- Lets a screw hold a soft polyurethane stop buffer to a metal seat without crushing it or working loose.
- Measured from the seat: the buffer has a hole of 9 mm diameter through a floor 2.9 mm thick, then a pocket of 12 mm diameter up to its face at 16 mm.
- The screw is an M5 button head, 9.5 mm across the head and 2.75 mm high, in a metal thread.
- The screw head must stay at least 8 mm below the buffer's face.
- The buffer is struck a few times a month; the screw must keep its tension.
- Solvent mist and damp.
- 1,800 a year.

A screw tightened on polyurethane loses its tension as the plastic creeps. The sleeve therefore carries the screw force straight to the seat, metal on metal, and grips the buffer only by a set amount.

- The stem is 9 mm in diameter and 2.5 mm long. The buffer's floor is 2.9 mm, so the collar squeezes it by 0.4 mm however hard the screw is turned.
- The collar fills the 12 mm pocket and is 1 mm thick. The 9.5 mm screw head covers most of it, so little of it is left to bend.
- The total is 3.5 mm. With its 2.75 mm head, the screw ends 9.75 mm below the buffer's face.
- The bore is 5.5 mm, for M5.

It is a plain turned shape, quick to make from S235 bar, and zinc plated against damp. A small chamfer helps the stem into the buffer.

The part in build123d (millimetres):

```python
"""Buffer sleeve."""

import math
from types import SimpleNamespace as Sizes
from build123d import *

CLEAR = {3: 3.4, 4: 4.5, 5: 5.5, 6: 6.6, 8: 9, 10: 11, 12: 13.5}
SPACER = Sizes(stem=9, collar=12, grip=2.5, length=3.5)
OUTWARD = Rot(90, 0, 0)
HOME = Location()


def broken(profile):
    """The corners of a turned profile; a third number chamfers that corner."""
    points = []
    for before, here, after in zip(profile[-1:] + profile, profile, profile[1:] + profile[:1]):
        if len(here) == 2:
            points.append(here)
            continue
        for other in (before, after):
            part = here[2] / math.dist(here[:2], other[:2])
            points.append((here[0] + (other[0] - here[0]) * part, here[1] + (other[1] - here[1]) * part))
    return points


def polygon(points, radius=0):
    with BuildSketch() as sketch:
        with BuildLine():
            Polyline(*points, close=True)
        make_face()
        if radius:
            fillet(sketch.vertices(), radius)
    return sketch.face()


def turned(profile, at=HOME, mode=Mode.ADD):
    """Revolves (radius, z) corners about the z axis of a frame."""
    revolve(at * OUTWARD * polygon(broken(profile)), Axis(at.position, Plane(at).z_dir), mode=mode)


def buffer_sleeve_profile():
    """The screw clamps this sleeve, whose collar pinches the buffer."""
    bore, stem, collar = CLEAR[5] / 2, SPACER.stem / 2, SPACER.collar / 2
    return [(bore, 0), (stem, 0, 0.2), (stem, SPACER.grip), (collar, SPACER.grip), (collar, SPACER.length), (bore, SPACER.length)]


profile = buffer_sleeve_profile()

with BuildPart() as part:
    turned(profile)

result = part.part
```
